- Flush, opaque front plate that frames an instrument's LED displays and carries the two scales of its bar display.
- It fits a panel recess 125.5 x 34 mm, 1.5 mm deep, corner radius 2.5 mm, centred at (14.2, 15.4) from the panel's centre. All positions in mm from there.
- Digits: a field 40 x 13 at (-22, 22.2).
- Bar: segments 1.8 x 5 at 2.54 pitch, v = 5.3. Those from x = -41.9 to 62.2 are used; unused ones to the left must not show.
- Bar scales: 0 to 9 kV, 11.1 per kV from x = -42; current in five decades with marks at 1, 2 and 5, 19.95 per decade from x = -30.9.
- Lamps 5 x 2: x = 18.4, 36.4, 54.4 at v = 17.2 and 27.2. Lamps of 2 mm diameter: (2.2, 17.3), (2.2, 21.3), (2.2, 25.3), (68.6, 2.3), (68.6, 8.3).
- Clear windows are fixed to its back, behind the openings for digits and bar.
- 500 a year, wiped with a dry cloth.

One laser can cut the openings and engrave the marks in the same setting, which keeps the scales true to the bar. Acrylic cuts cleanly this way and bonds well to the windows. At 1.5 mm thick it lies flush.

The outline is 124.5 x 33 mm with 2 mm corners, 0.5 mm clear all round. The bar's opening is 106.5 x 5.5 mm. Its left edge at x = -43 hides the nearest unused segment, which ends at -43.55. The digits get 41 x 13.2 mm, the lamps 6 x 2.7 mm or 2.5 mm holes.

Marks are 0.3 mm wide and deep, kilovolts below the bar and current above. Decade marks and a zero mark above the bar are 3.6 mm long, the others 1.6 mm. I space 1, 2 and 5 evenly at 6.65 mm; the true logarithmic places differ by 0.65 mm, a quarter of a segment pitch.

The model, in build123d:

```python
"""Scale plate."""

from build123d import *

POWER_X = -80
POWER_LAMP = (POWER_X, 27.2)
RECESS_AT, RECESS_W, RECESS_H, RECESS_R, RECESS_GAP = (14.2, 15.4), 125.5, 34, 2.5, 0.5
PANE_T = 1.5
DIGITS_AT = (-22, 22.2)
BAR_V = 5.3
DIGIT_CUT, BAR_CUT = (*DIGITS_AT, 41, 13.2), (10.25, BAR_V, 106.5, 5.5)
STATUS_LAMPS = [(36.4 + k * 18, v) for v in (POWER_LAMP[1], 17.2) for k in (-1, 0, 1)]
ROUND_LAMPS = [*[(2.2, 21.3 + k * 4) for k in (1, 0, -1)], *[(68.6, BAR_V + k * 3) for k in (1, -1)]]
LAMP_CUT = (6, 2.7)
LAMP_HOLE = 2.5
SCALE_CUTS = [DIGIT_CUT, BAR_CUT, *[(*at, *LAMP_CUT) for at in STATUS_LAMPS]]
SCALE_ZERO, KV_STEP, AMP_STEP, TICK_OFF, TICK_L, DECADE_L, TICK_W = -42, 11.1, 6.65, 3.4, 1.6, 3.6, 0.3
TICKS = [*[(SCALE_ZERO + k * KV_STEP, BAR_V - TICK_OFF - TICK_L, TICK_L) for k in range(10)],  # x, foot, length: 0 to 9 kV
         (SCALE_ZERO, BAR_V + TICK_OFF, DECADE_L),  # zero, then 1, 2 and 5 in five decades of current
         *[(SCALE_ZERO + KV_STEP + k * AMP_STEP, BAR_V + TICK_OFF, TICK_L if k % 3 else DECADE_L) for k in range(15)]]


def windows(cuts):
    with BuildSketch() as sketch:
        for x, v, width, height in cuts:
            with Locations((x, v)):
                Rectangle(width, height)
    return sketch.sketch


with BuildPart() as plate:
    with BuildSketch():
        with Locations(RECESS_AT):
            RectangleRounded(RECESS_W - 2 * RECESS_GAP, RECESS_H - 2 * RECESS_GAP, RECESS_R - RECESS_GAP)
        add(windows(SCALE_CUTS), mode=Mode.SUBTRACT)
    extrude(amount=PANE_T)
    with Locations(ROUND_LAMPS):
        Hole(LAMP_HOLE / 2)
    with BuildSketch(Plane.XY.offset(PANE_T)):
        add(windows([(x, v + length / 2, TICK_W, length) for x, v, length in TICKS]))
    extrude(amount=-TICK_W, mode=Mode.SUBTRACT)

result = plate.part
```
